- Job: on a folding spraying drone, hold the two folded arms of one side during transport.
- Datum: middle of the side beam's outer face; x outward, y up, z along the beam.
- Beam: aluminium box, 30 mm high, 1.5 mm wall; the face is free for 13 mm each way along z.
- Upper arm: 38 mm carbon tube, centre at x 59.0, y 62.6, lying 10° off the beam's direction.
- Lower arm: the same tube, centre at x 41.3, y −42.9, 11.4° off.
- Both tubes swing in from outside, along −x. The clip grips the upper arm 318 mm from its fold pin, the lower arm only 93 mm from its own. Each arm's centre of mass lies about 370 mm from the pin.
- On the left of the machine the tubes lean the opposite way along z. One piece should serve both sides.
- Each arm weighs about 1.9 kg. It must stay put on rough tracks, yet come out with a hand pull of 10 to 30 N.
- Outdoors, with dust and pesticide. 16,000 a year.

Two snap jaws on one foot take both arms with a single piece, the lower jaw being the stiffer. They must flex daily and resist chemicals, so I mould them in PA6-GF30, pulled along z.

Each jaw has a 38.8 mm bore and 14 mm of length; at mid-length the upper one's wall is 4.2 mm and the lower one's 6.5 mm. The bore flares 12° towards both ends, more than either tube's lean, so a tube doesn't ride on an edge. Since the clip is symmetrical about its middle plane, it fits left and right. The mouth is 35 mm wide. The leaning tubes stand 38.5 and 38.6 mm high in the middle plane, so they have to spread the jaws by about 3.5 mm; the mouth's flared lips guide the tube in. I estimate about 20 N to pull out of the upper one, measured at the jaw, to be tested. A hand swings an arm out by its motor, 475 mm from the pin, where that takes 20 × 318 / 475 = 13 N.

The same wall isn't enough for the lower arm. Its jaw would let go at 20 × 93 / (1.9 × 370) = 2.6 m/s², a sideways jolt of 0.27 g, and a rough track easily gives 0.5 g; a hand at the motor would need only 4 N. The upper arm stands 0.9 g. So the lower jaw has 6.5 mm of wall. Averaged over the flared length, the cube of its wall is 4.6 times the upper jaw's, and its wider ring takes back a factor of 1.17. That makes it 3.9 times as stiff, and it lets go at about 78 N, to be tested too. The lower arm then stands 78 × 93 / (1.9 × 370) = 10.3 m/s², or 1.05 g, and comes out with 78 × 93 / 475 = 15 N at the motor. The tube strains this wall by about 1%, and PA6-GF30 bears about 1.2% in daily use. The mould is gated at this jaw, so that its thick wall packs well.

Slim struts carry the jaws out from the foot, each stiffened by a 2.4 mm web in the middle plane. The lower jaw's 78 N load the web at the foot's screws to about 70 MPa; moist PA6-GF30 holds about 110 MPa. The foot is 3.2 mm thick and as high as the beam. Two 4.3 mm holes, 14 mm apart, take tapping screws into the beam; they lie across the mould's pull, so they are drilled.

The part in CadQuery (millimetres):

```python
"""Stow clip. Both folded arms of a side snap into it, and pull out with 13 to 15 N at the motor"""

import math
import cadquery as cq

FOLD_X, FOLD_Y = 186, 204
FRONT_Z, REAR_Z = 362, 321
REAR_PITCH, FRONT_RISE = 10.5, 9
FOLDED = 85.5
TUBE_START = 18
TUBE_OFFSET = -8
TUBE_D = 38
FRAME_HALF = 140
BEAM = (20, 30)
BEAM_Z = 347
STOW_Y = 113
STOW_FOOT = 3.2
STOW_SCREWS = [(0, -7), (0, 7)]
STOW_MOUTH = 35


def slope(degrees):
    return math.tan(math.radians(degrees))


def outline(corners):
    """A sketch through corners (x, y) or (x, y, radius)."""
    if sum(a[0] * b[1] - a[1] * b[0] for a, b in zip(corners, corners[1:] + corners)) < 0:
        corners = corners[::-1]
    points = [c[:2] for c in corners]
    sketch = cq.Sketch().polygon(points + points[:1])
    for corner in corners:
        if corner[2:]:
            nearest = cq.selectors.NearestToPointSelector((*corner[:2], 0))
            sketch = sketch.vertices(nearest).fillet(corner[2]).reset()
    return sketch


def pad(corners, height, draft):
    """An outline extruded up from z = 0, narrowing by its draft."""
    return cq.Workplane("XY").placeSketch(outline(corners)).extrude(height, taper=draft)


def turned(profile, at):
    """A profile of (radius, height) revolved about z."""
    return cq.Workplane("XZ").polyline(profile).close().revolve(360, (0, 0), (0, 1)).translate((*at, 0))


def pos(x, y, z):
    return cq.Location((x, y, z))


def rot(x, y, z):
    """Turns about x, then the turned y, then the turned z."""
    origin = (0, 0, 0)
    return cq.Location(origin, (1, 0, 0), x) * cq.Location(origin, (0, 1, 0), y) * cq.Location(origin, (0, 0, 1), z)


def point(place, *at):
    return cq.Vector(*(place * pos(*at)).toTuple()[0])


FRONT = pos(0, -FOLD_Y, FRONT_Z)
REAR = pos(0, FOLD_Y, REAR_Z) * rot(REAR_PITCH, 0, 180)

CORNERS = [(FRONT, 1), (FRONT, -1), (REAR, -1), (REAR, 1)]
FOLDS = [frame * pos(side * FOLD_X, 0, 0) * rot(0, 90 - 90 * side, 0) for frame, side in CORNERS]
ROOTS = [fold * rot(0, 0, FOLDED) for fold in FOLDS]
TUBES = [
    root * pos(TUBE_START, TUBE_OFFSET, 0) * rot(90 - 90 * side, -FRONT_RISE * (frame is FRONT), 0)
    for root, (frame, side) in zip(ROOTS, CORNERS)
]


def stowed_tube(k):
    """Where a folded arm's tube passes the stow clip: outward from the beam, and up."""
    start = point(TUBES[k], 0, 0, 0)
    along = point(TUBES[k], 1, 0, 0) - start
    at = start + along * ((STOW_Y - start.y) / along.y)
    return round(abs(at.x) - FRAME_HALF - BEAM[0], 1), round(at.z - BEAM_Z, 1)


def stow_moulding():
    bore, half, mouth = TUBE_D / 2 + 0.4, 7, STOW_MOUTH / 2
    clip = cq.Workplane("XY").center(STOW_FOOT / 2, 0).rect(STOW_FOOT, BEAM[1]).extrude(12, taper=0.6)
    # The lower jaw grips close to its arm's fold pin, so it has a thicker wall
    for (x, y), up, wall in ((stowed_tube(0), 1, 4.2), (stowed_tube(2), -1, 6.5)):
        knee, edge = x - 34, up * BEAM[1] / 2
        jaws = turned(
            [(bore, 0), (bore + wall, 0), (bore + wall - 0.15, half), (bore + half * slope(12), half)], (x, y)
        ).cut(
            pad(
                [
                    (x + 6, y + mouth),
                    (x + 11, y + mouth, 3),
                    (x + 26, y + mouth + 9),
                    (x + 26, y - mouth - 9),
                    (x + 11, y - mouth, 3),
                    (x + 6, y - mouth),
                ],
                half,
                -12,
            )
        )
        arm = pad(
            [
                (0, -up),
                (0, edge),
                (knee - 2, y + 2 * up, 3),
                (x - 21, y + 2 * up),
                (x - 21, y - 2 * up),
                (knee + 0.6, y - 2 * up, 1),
                (STOW_FOOT, edge, 2),
                (STOW_FOOT, -up),
            ],
            half,
            0.6,
        )
        web = pad([(1, -up), (1, edge), (knee, y), (knee + 7, y), (9, edge, 10), (9, -up)], 1.2, 2)
        clip = clip.union(jaws).union(arm).union(web)
    return clip.union(clip.mirror("XY"))


screws = cq.Workplane("YZ").pushPoints(STOW_SCREWS).circle(4.3 / 2).extrude(STOW_FOOT)

result = stow_moulding().cut(screws)
```
